We need the left lower-leg housing of a load-carrying walking frame, 300 a year. It joins the knee to a 9 × 16 mm rod that slides in at its lower mouth and sets over 76 mm, reaching 144 mm inside. A 3 mm stop pin, 22 mm long, stands across the rod 4.5 mm from its upper end; it must pass along the inside and be caught 60 mm above the mouth, so that the rod can't slide out. Measure up from the mouth and outward from the rod's middle plane.

The knee axis is at 236 mm, 9 mm behind the rod's middle. From it an 11 mm thick tang hangs down to 150 mm, 18 mm wide and then 28 mm at its foot, with its outer face at 10 mm and two M4 screws 16 mm apart at 175 mm. The thigh's round head, of 28 mm radius, must clear through 122° of bend. A 6 mm latch pin stands at 11 mm; its 29 mm wide rocker pivots on a 4 mm pin at 37 mm, 14 mm out, over a 6 mm spring at 46 mm. A rod keeper takes M4 screws at 5 and 55 mm, 28 mm apart; a calf cuff at 81 and 141 mm, 31 mm apart. A fully bent knee can bring 137 N·m. Expect mud.

The knee's moment decides how the tang is held. Two screws 16 mm apart would each see 137 / 0.016 = 8.6 kN across them, too much for M4. So the tang lies in a fitted pocket with 0.04 mm a side, whose walls take the moment, and the screws only keep it seated.

The housing is one piece of 7075, milled from both sides. Rod, tang and keeper come from the open inner side; the rocker's recess is on the outer side. Hard anodising protects the guide where the gritty rod slides. It is 213 mm long and 44 mm wide at the mouth, and its crown lies 20 mm outside the rod's plane, enough for latch pin, spring and rocker.

Away from the screws the inside is cut in steps that follow the curved crown and leave thin walls, with solid lugs at the threads. The upper end is sloped and its rear corner cut back, to clear the thigh's head in the deep bend.

CAD program (FreeCAD, mm):

```python
"""Left shank housing.

The origin lies at the mouth, in the middle of the rod. The brief's "up" is -z here, and rearward is +y.
The right housing is drawn first, with its outside toward +x; the left one is its mirror image, with its outside toward -x."""

import math

import FreeCAD as App
import Part
from FreeCAD import Vector

SHANK = 383
KNEE_BEHIND = 13
SHANK_OUT, SHANK_BEHIND = 10, 4  # how far the rod lies outside and behind the leg's reference line, which runs down from the hip; the knee is KNEE_BEHIND it
ROD = (9, 16)
ROD_OUT = 85
ROD_PITCH = 19
LONGER, OVERLAP, OVERTRAVEL = 4 * ROD_PITCH, 67, 1  # how much the limb can still grow, and what then stays in its housing
PLAY = 0.1
RIM = -ROD[0] / 2 - PLAY
MOUTH_W = 22
MOUTH_L = 60
HOUSING_W = 20.9
WALL = 1.5
CORNER = 3.3
CROWN, MOUTH_END, SCOOP = 20, (-66, -78), (27, 4)
TERRACES = [(-19.4, 19.4, 12.3), (-19.4, 13.5, 15.7), (-13, 8, 18.3)]  # the rooms' steps: from y, to y, floor
LEVER_W = 29
LEVER_TAIL = 13
LEVER_UNDER = 3
LEVER_SINK = 9
LEVER_PIVOT_D = 4
LATCH_Z = -11
LATCH_D = 6
LATCH_SPRING = dict(outer=6)
LATCH_SPRING_AT = 9
LATCH_CUP = 4
KEEPER_SCREWS = [(14, -5), (14, -55)]
SCREW_D = 4
TAP_DRILL = 3.3
TAPPED = (9.6, 10.8)
BOSS_D = 8
SCREW_Y = 15.5
CAM_X = (9, 20)
NECK = (-5, 13)
PADDLE = (23, -47, -54)
TANG_END = -86
TANG_HOLES = ((1, -61), (17, -61))
TANG_THREAD = (7.1, 8.2)
ANKLE_NECK = 21
ANKLE_SOCKET_L = 41
CUFFS = dict(z=-111, screws=30)  # place of the middle, and the screws' distance from it


def outline(points, radii):
    """A closed wire through points, with its corners rounded by radii."""
    marks = []
    for k, (p, r) in enumerate(zip(points, radii)):
        if not r:
            marks.append((p, p, p))
            continue
        a = (p - points[k - 1]).normalize()
        b = (points[(k + 1) % len(points)] - p).normalize()
        turn = a.getAngle(b)
        inward = (b - a).normalize()
        back = r * math.tan(turn / 2)
        marks.append((p - a * back, p + inward * (r / math.cos(turn / 2) - r), p + b * back))
    edges = []
    for (start, middle, end), following in zip(marks, marks[1:] + marks[:1]):
        if (end - start).Length > 1e-6:
            edges.append(Part.Arc(start, middle, end).toShape())
        if (following[0] - end).Length > 1e-6:
            edges.append(Part.LineSegment(end, following[0]).toShape())
    return Part.Wire(edges)


def radii_of(corners):
    return [c[2] if len(c) > 2 else 0 for c in corners]


def box(u0, u1, v0, v1, r=0):
    return [(u0, v0, r), (u1, v0, r), (u1, v1, r), (u0, v1, r)]


def pad(corners, start, end):
    """Extrudes an outline of (y, z) or (y, z, radius) along x from start to end."""
    wire = outline([Vector(start, c[0], c[1]) for c in corners], radii_of(corners))
    return Part.Face(wire).extrude(Vector(end - start, 0, 0))


def hole(at, d, start, end, lead=0.0, point=False):
    """A hole along x with a lead-in chamfer at start; a blind drilled one ends in the drill's point."""
    way, r = math.copysign(1, end - start), d / 2
    axis = Vector(way, 0, 0)
    solid = Part.makeCylinder(r, abs(end - start) - lead, Vector(start + way * lead, *at), axis)
    if lead:
        solid = solid.fuse(Part.makeCone(r + lead, r, lead, Vector(start, *at), axis))
    if point:
        solid = solid.fuse(Part.makeCone(r, 0, r * math.tan(math.radians(20)), Vector(end, *at), axis))
    return solid


def tapped(places, start, depths=TAPPED, point=True):
    """Blind threads, and the drilled holes under them."""
    tools = []
    for at in places:
        tools.append(hole(at, SCREW_D, start, start + depths[0], 0.3))
        tools.append(hole(at, TAP_DRILL, start + depths[0], start + depths[1], point=point))
    return tools


def pairs(places):
    return [(s * u, v) for u, v in places for s in (-1, 1)]


SHANK_MOUTH = SHANK - ANKLE_NECK - ANKLE_SOCKET_L - ROD_OUT
SHANK_KNEE = (KNEE_BEHIND - SHANK_BEHIND, -SHANK_MOUTH)
GUIDE_Y, BED = ROD[1] / 2 + PLAY, ROD[0] / 2 + PLAY
LEVER_Z = LATCH_Z - 26
RECESS = box(-LEVER_W / 2 - 0.3, LEVER_W / 2 + 0.3, LEVER_Z - LEVER_TAIL - 2.3, 5, 1.7)
TANG = [(NECK[1], PADDLE[1], 4), (PADDLE[0], PADDLE[2], 4), (PADDLE[0], TANG_END, 4), (NECK[0], TANG_END, 4)]
INSIDE, LUG_Y = HOUSING_W - WALL, SCREW_Y - BOSS_D / 2
CUFF_SCREWS = pairs([(SCREW_Y, CUFFS["z"] + s * CUFFS["screws"]) for s in (-1, 1)])


def in_shank(corners):
    """From the knee's frame to the shank housing's."""
    return [(SHANK_KNEE[0] - c[0], SHANK_KNEE[1] - c[1], *c[2:]) for c in corners]


def section(z, ahead, behind):
    """A housing's section from its halves toward +y and -y; it is 1 wider than the plan that trims it."""
    corners = [(c[0], -c[1], *c[2:]) for c in behind] + ahead[::-1]
    return outline([Vector(c[0], c[1], z) for c in corners], radii_of(corners))


def mouth_half(crown, w=MOUTH_W):
    return [(RIM, w + 1), (crown - 4, w + 1), (crown - 1.2, w - 2.6, 1.5), (crown, 13, 12)]


def fluted_half(crown, eaves):
    rise = min(1.8, (crown - eaves) / 3)
    return [(RIM, HOUSING_W + 1), (eaves - rise / 3.4, HOUSING_W + 1), (eaves + rise, HOUSING_W - 3.4, 12), (crown, 8.5, 12)]


def trim(form, knee_end):
    """The housing's plan, from the mouth round the knee's end, and the finger scoop behind the lever."""
    side = [(MOUTH_W, 0), (MOUTH_W, MOUTH_END[0]), (HOUSING_W, MOUTH_END[1])]
    across, deep = SCOOP
    plan = side + knee_end + [(-y, z) for y, z in side[::-1]]
    form = form.common(pad(plan, RIM, CROWN + 1))
    ball = (across**2 / 4 + deep**2) / (2 * deep)
    return form.cut(Part.makeSphere(ball, Vector(CROWN - deep + ball, 0, RECESS[0][1] + 1.5)))


def lever_pivot(crown):
    return crown - LEVER_SINK + LEVER_UNDER, LEVER_Z


def rooms(*rows):
    """Pockets from the open side: from y, to y, from z, to z, floor."""
    return [pad(box(*edges, CORNER), RIM - 1, floor) for *edges, floor in rows]


def mouth(crown):
    """The rod's guide with the rooms beside it, the keeper's threads, and the seats of lever, latch pin and spring."""
    floor, cup = crown - LEVER_SINK, LEVER_Z - LATCH_SPRING_AT
    upper, lower = (z for _, z in KEEPER_SCREWS)
    span, wide, boss_r = (lower + BOSS_D / 2, upper - BOSS_D / 2), MOUTH_W - WALL, LATCH_D - 1
    tools = [pad(RECESS, floor, crown + 1),
             hole((0, cup), LATCH_SPRING["outer"] + 0.8, floor, floor - LATCH_CUP)]
    tools += rooms((-GUIDE_Y, GUIDE_Y, -MOUTH_L - 5, 5, BED),
                   (-GUIDE_Y, GUIDE_Y, 2.5 - MOUTH_L, cup + 10, floor - LATCH_CUP - WALL),
                   (boss_r, wide, *span, floor - WALL),
                   (-wide, -boss_r, *span, floor - WALL),
                   (-12, 12, cup + boss_r, LATCH_Z - boss_r, floor - WALL))
    tools.append(hole((0, LATCH_Z), LATCH_D + 0.1, floor, BED, 0.3))
    x, z = lever_pivot(crown)
    tools.append(Part.makeCylinder(LEVER_PIVOT_D / 2, 60, Vector(x, -30, z), Vector(0, 1, 0)))
    return tools + tapped(pairs(KEEPER_SCREWS), RIM)


def bays(screws, end):
    """Terraced rooms between the screws' lugs, and the channel through them; the deepest step keeps clear of the finger scoop."""
    stations = sorted({z for _, z in screws}, reverse=True)
    spans = list(zip([z + BOSS_D / 2 for z in stations], [-MOUTH_L] + [z - BOSS_D / 2 for z in stations]))
    tools = []
    for (y0, y1, floor), top in zip(TERRACES, (-MOUTH_L, -MOUTH_L, -MOUTH_L - 6)):
        tools += rooms(*((y0, y1, z0, min(z1, top), floor) for z0, z1 in spans),
                       (max(y0, -LUG_Y), min(y1, LUG_Y), end, top, floor))
    return tools


SHANK_END = [(HOUSING_W, SHANK_KNEE[1] + 54), (13, SHANK_KNEE[1] + 33.5), (-4, SHANK_KNEE[1] + 31, 30), (-HOUSING_W, SHANK_KNEE[1] + 23)]  # clears the head; the rear corner is chamfered for the deep bend
TANG_FLOOR = CAM_X[1] - SHANK_OUT
TANG_POCKET = in_shank([(NECK[1] + 0.04, -20), *((y + math.copysign(0.04, y), z, r) for y, z, r in TANG), (NECK[0] - 0.04, -45), (NECK[0] - 4, -42, CORNER), (NECK[0] - 4, -20)])


def shank_form():
    """The shank housing's outside."""
    square, fluted = MOUTH_END
    full = mouth_half(CROWN), mouth_half(CROWN)
    limb = fluted_half(CROWN, CROWN - 6.5), mouth_half(CROWN, HOUSING_W)
    loft = Part.makeLoft([section(2, *full), section(square, *full), section(fluted, *limb), section(SHANK_KNEE[1] + 15, *limb)], True, True)
    # the crown and the rim are true planes along the whole length
    faces = []
    for face in loft.Faces:
        xs = [v.X for v in face.Vertexes]
        if max(xs) - min(xs) < 1e-6:
            points = [v.Point for v in face.OuterWire.OrderedVertexes]
            face = Part.Face(Part.makePolygon(points + points[:1]))
        faces.append(face)
    skin = Part.makeCompound(faces)
    skin.sewShape()
    form = Part.makeSolid(skin.Shells[0])
    if form.Volume < 0:
        form.reverse()
    return trim(form, SHANK_END)


def make_right_shank_housing():
    """The knee's tang lies in a fitted pocket, whose walls take the knee's moment."""
    knee, middle = SHANK_KNEE[1], TERRACES[1][2]
    tools = mouth(CROWN)
    tools += bays(CUFF_SCREWS, -LONGER - OVERLAP - OVERTRAVEL)
    tools.append(pad(TANG_POCKET, RIM, TANG_FLOOR))
    tools.append(pad([(y, knee + z, CORNER) for y, z in ((-INSIDE, 53), (-INSIDE, 25.6), (-4, 33), (10, 35.5), (10, 53))], RIM, middle))
    tools += rooms((-11, 11, knee + 67, knee + 81, middle))
    tools += tapped(CUFF_SCREWS, RIM)
    tools += tapped(in_shank(TANG_HOLES), TANG_FLOOR, TANG_THREAD, point=False)
    housing = shank_form()
    for tool in tools:
        housing = housing.cut(tool)
    return housing.removeSplitter()


def make_left_shank_housing():
    return make_right_shank_housing().mirror(Vector(0, 0, 0), Vector(1, 0, 0))


result = make_left_shank_housing()
Part.show(result)
```
